A model aircraft carries its video transmitter in a pocket in the right wing root. We need the lid. It closes the pocket from above and continues the wing's upper skin.

The opening is 44 mm across the span and 115 mm fore and aft, with 2 mm corner radii. Measure from its front edge and from the ledge inside it. The ledge is 4 mm deep across the front and 3 mm across the back, and runs 4 mm deep along each side only from 93 mm aft. The wing's skin passes about 13 mm above the ledge in front and 4.5 mm at the back, in a smooth curve.

The transmitter's top is 8.5 mm below the ledge. It gives off 3.6 W, and air flows through the pocket to cool it. The wing root around the opening is moulded bead foam. Every gram counts. We need 2000 a year.

The lid has to match the foam skin around it and weigh little, so it is moulded from the same bead foam, steamed in a two-part mould.

Its outline is 42.8 x 113.8 mm. That leaves 0.6 mm on every side for the scatter of foam mouldings and for glue. The top follows the wing's skin.

As a solid block it would be up to 13 mm thick. It is hollowed from below between 4 and 93 mm aft, which leaves a skin of about 5 mm and gives the cooling air more room over the transmitter. A 3.4 mm lip stays at full depth in front to rest on the ledge. The last 21 mm stay solid: the skin is already close to the ledge there, and this is where the side ledges carry the lid.

CAD program (CadQuery, mm):

```python
"""Right fuselage cover, where it lies in the aircraft: x = 0 is the fuselage's middle, y runs aft and z up.

The opening runs from x = -161 to -117; its front edge is at y = 67 and its ledge at z = 12.
"""

import math
import cadquery as cq

ROOT_X, CRANK_X = 208, 408
ROOT_CHORD = 308
THICKNESS, CAMBER, REFLEX_AT = 0.113, 1.48, 0.88  # reflexed aerofoil
EDGE = 2.6  # blunt trailing edges, so that the beads fill them
INNER_PLAN = [(30, -52, 282), (110, -32, 293), (150, -19, 299), (180, -10, 304), (ROOT_X, 0, ROOT_CHORD), (235, 5, 310), (260, 5, 311),
              (300, 0, 310), (340, -6, 308), (370, -7, 306), (CRANK_X, 0, ROOT_CHORD)]  # x, leading edge, trailing edge
NOSE_Y = -139
TAIL_Y = 364
BODY = [(NOSE_Y, 76, 60, -55, 2.1), (-80, 84, 62.5, -59, 2.15), (0, 88, 62, -61, 2.25), (60, 88, 60, -60, 2.3), (110, 86, 57.5, -58, 2.3),
        (160, 82, 54, -54, 2.25), (212, 76, 49, -49, 2.2), (270, 66, 42, -42, 2.1), (310, 53, 38, -38, 2), (345, 38, 33, -33, 2),
        (TAIL_Y, 27, 26.5, -26.5, 2)]  # y, half width, top, belly, fullness
BLEND_OUT, BLEND_UP, BLEND_AHEAD = 44, 22, 80  # wing root fillet
POCKET_X = (117, 161)
POCKET_Y = (67, 182)
POCKET_SEAT = 12
POCKET_FLOOR = -6.5
SKIN = 4
STUB_CELL_X, STUB_CELL = 98, (71, 160, POCKET_FLOOR)  # front, rear, floor


def between(rows, at):
    """A row between the given ones, on curves that don't overshoot them."""
    xs = [r[0] for r in rows]
    k = min(max(sum(x <= at for x in xs) - 1, 0), len(rows) - 2)

    def rate(i, j):
        return (rows[i + 1][j] - rows[i][j]) / (xs[i + 1] - xs[i])

    def slope(i, j):
        if i in (0, len(rows) - 1):
            return rate(min(i, len(rows) - 2), j)
        p, q, a, b = rate(i - 1, j), rate(i, j), xs[i] - xs[i - 1], xs[i + 1] - xs[i]
        return 3 * (a + b) / ((2 * b + a) / p + (b + 2 * a) / q) if p * q > 0 else 0

    h = xs[k + 1] - xs[k]
    t = (at - xs[k]) / h
    return [(1 + 2 * t) * (1 - t) ** 2 * rows[k][j] + t * (1 - t) ** 2 * h * slope(k, j) + t * t * (3 - 2 * t) * rows[k + 1][j]
            + t * t * (t - 1) * h * slope(k + 1, j) for j in range(1, len(rows[0]))]


def steps(a, b, count):
    return [a + (b - a) * k / count for k in range(count + 1)]


def half_thickness(u):
    return 1.4845 * math.sqrt(u) - 0.63 * u - 1.758 * u ** 2 + 1.4215 * u ** 3 - 0.518 * u ** 4


def foil(point):
    """An aerofoil through point(p): p runs from -1 at the lower trailing edge round the nose to 1 at the upper."""
    points = [point(p) for p in steps(-1, 1, 24)]
    return cq.Wire.assembleEdges([cq.Edge.makeSpline(points, parameters=steps(-1, 1, 24)), cq.Edge.makeLine(points[-1], points[0])])


def wing_point(x, p):
    lead, trail = between(INNER_PLAN, x)
    u, thick = p * p, math.hypot(THICKNESS * (trail - lead), 3)
    y = lead + u * (trail - lead)
    return cq.Vector(x, y, thick * CAMBER * u * (1 - u) * (REFLEX_AT - u) + math.copysign(thick * half_thickness(u) + EDGE / 2 * u, p))


def skin_z(x, y):
    """The wing's upper surface."""
    lead, trail = between(INNER_PLAN, x)
    return wing_point(x, math.sqrt((y - lead) / (trail - lead))).z


def flank_x(y, z):
    half, top, bottom, n = between(BODY, y)
    return half * (1 - abs(z / (top if z > 0 else bottom)) ** n) ** (1 / n)


def root_point(s, p):
    """The wing stub: s runs from -1 at the wing joint to 0 where the fillet begins, and on to 1 inside the body."""
    base, size = wing_point(85, p), 1 - 0.75 * p ** 4
    swell = cq.Vector(0, -BLEND_AHEAD * math.exp(-(p / 0.27) ** 2), BLEND_UP * size * math.tanh(p / 0.25))
    swollen = base + swell
    corner, flank = flank_x(base.y, base.z), flank_x(swollen.y, swollen.z) - 2
    start = corner + BLEND_OUT * size
    if s <= 0:
        return wing_point(start + (start - ROOT_X) * s, p)
    weights = [math.comb(5, k) * s ** k * (1 - s) ** (5 - k) for k in range(6)]
    x = sum(w * v for w, v in zip(weights, (start, corner + 0.3 * BLEND_OUT * size, corner, flank, flank, 40)))
    return wing_point(x, p) + swell * (sum(weights[3:]) - 0.3 * weights[5])


def stub_skin():
    sections = [*steps(-1, 0, 6), *steps(0, 1, 10)[1:]]
    return cq.Workplane(obj=cq.Solid.makeLoft([foil(lambda p: root_point(s, p)) for s in sections]))


def stub_cell(reach=ROOT_X + 5):
    """The lid's hollow under the left wing root's upper skin."""
    y0, y1, floor = STUB_CELL
    roof = [(y, min(skin_z(x, y) for x in (STUB_CELL_X, ROOT_X)) - SKIN) for y in steps(y0, y1, 3)]
    return (
        cq.Workplane("YZ", origin=(STUB_CELL_X, 0, 0))
        .moveTo(*roof[0])
        .spline(roof[1:], includeCurrent=True)
        .lineTo(y1, floor)
        .lineTo(y0, floor)
        .close()
        .extrude(reach - STUB_CELL_X)
    )


def make_left_fuselage_cover():
    opening = (
        cq.Workplane("XY", origin=(sum(POCKET_X) / 2, sum(POCKET_Y) / 2, POCKET_SEAT))
        .rect(POCKET_X[1] - POCKET_X[0] - 1.2, POCKET_Y[1] - POCKET_Y[0] - 1.2)
        .extrude(30)
        .edges("|Z")
        .fillet(1.5)
    )
    return stub_skin().intersect(opening).cut(stub_cell())


result = make_left_fuselage_cover().mirror("YZ")
```
